Background: in a powered leg exoskeleton, one bar on each side carries a hip joint from a tube behind the wearer's back. Sizes are from the wearer's middle plane and the hip axis, at the narrowest setting.

- The tube is 20 x 10 mm inside (20 upright), reaches 135 mm to each side, and its centreline is 111 mm behind the hip axis. It has 5.3 mm cross holes every 10 mm from 32 to 122 mm.
- The bar must slide 70 mm outward and lock in 10 mm steps.
- A hinge block with a 20.1 mm wide saddle sits on the bar's outer face, 193 mm out. Its two M5 threads are 6 mm ahead of and behind the hip axis.
- A belt plate swivels on an M5 screw on the inner face, 26 mm ahead of the axis.
- Loads: 70 N m about the hip axis; separately, 40 N sideways 1.18 m below the bar.
- Four a year.

The bar has to run across the back and then forward along the hip, so it is an L of 20 x 10 mm section. Its first 114 mm are cut to 19.8 x 9.8 mm, and the tube's walls take the twist. At the widest setting 43 mm is still inside, held by two M5 bolts 20 mm apart.

Twisting decides the material. 70,000 / (0.246 x 19.8 x 9.8²) is 150 MPa of shear, equivalent to 259 MPa. 6061-T6 would yield at about 240; 7075-T6 holds to about 460.

The corner has a 45 mm inner radius. Bending a 10 mm bar to that stretches its outside by 10%, too near the limit of 7075-T6, so I mill the L out of 25 mm plate. Rolled plate can be some tenths over its size, too much for the 20.1 mm saddle, so both faces are milled too, to a width of 20 mm +0/-0.1.

The side limb has two 5.5 mm holes for the hinge block and one M5 thread for the belt. The only holes in the rear limb are the two near its end.

The part in CadQuery (millimetres):

```python
"""Waist bar. Runs along x behind the wearer, then forward along z at the side. Its only holes behind are at its end, past where the tube takes the torque.
At the narrowest setting x = 0 is 22 mm out from the wearer's middle plane, and z = 0, the rear face, is 116 mm behind the hip axis."""

import cadquery as cq

CLEAR = {3: 3.4, 4: 4.5, 5: 5.5, 6: 6.6}  # clearance holes
SLIDE_PLAY = 0.2  # bars are milled to this fit in their tubes, whose walls take the torque
BLOCK_SCREW_PITCH = 12
WAIST_WIDTH = 20
WAIST_T = 10
WAIST_U = 183
WAIST_BACK = -126
WAIST_FRONT = 34
WAIST_R = 45
WAIST_GAP = 22
WIDTH_SCREWS_U = (32, 52)
WAIST_SLIDE = 114
BACK_TUBE_DEPTH = 30
BELT_SCREW_X = 26

WAIST_X = WAIST_BACK + (BACK_TUBE_DEPTH - WAIST_T) / 2  # the bars' rear face
WAIST_REAR, WAIST_SIDE = WAIST_U - WAIST_R - WAIST_GAP, WAIST_FRONT - WAIST_X - WAIST_T - WAIST_R
BLOCK_SCREWS_X = (-BLOCK_SCREW_PITCH / 2, BLOCK_SCREW_PITCH / 2)

bar = (
    cq.Workplane("XZ")
    .hLine(WAIST_REAR)
    .tangentArcPoint((WAIST_R + WAIST_T, WAIST_R + WAIST_T))
    .vLine(WAIST_SIDE)
    .hLine(-WAIST_T)
    .vLine(-WAIST_SIDE)
    .tangentArcPoint((-WAIST_R, -WAIST_R))
    .hLine(-WAIST_REAR)
    .close()
    .extrude(WAIST_WIDTH / 2, both=True)
)

slide = (
    cq.Workplane("YZ", origin=(0, 0, WAIST_T / 2))
    .rect(2 * WAIST_WIDTH, 2 * WAIST_T)
    .rect(WAIST_WIDTH - SLIDE_PLAY, WAIST_T - SLIDE_PLAY)
    .extrude(WAIST_SLIDE)
)
bar = bar.cut(slide)

width_screws = (
    cq.Workplane("XY")
    .pushPoints([(u - WAIST_GAP, 0) for u in WIDTH_SCREWS_U])
    .circle(CLEAR[5] / 2)
    .extrude(WAIST_T)
)
bar = bar.cut(width_screws)

for x, size in (*[(x, CLEAR[5]) for x in BLOCK_SCREWS_X], (BELT_SCREW_X, 5)):
    screw = (
        cq.Workplane("YZ", origin=(WAIST_U - WAIST_GAP, 0, x - WAIST_X))
        .circle(size / 2)
        .extrude(WAIST_T)
    )
    bar = bar.cut(screw)

result = bar
```
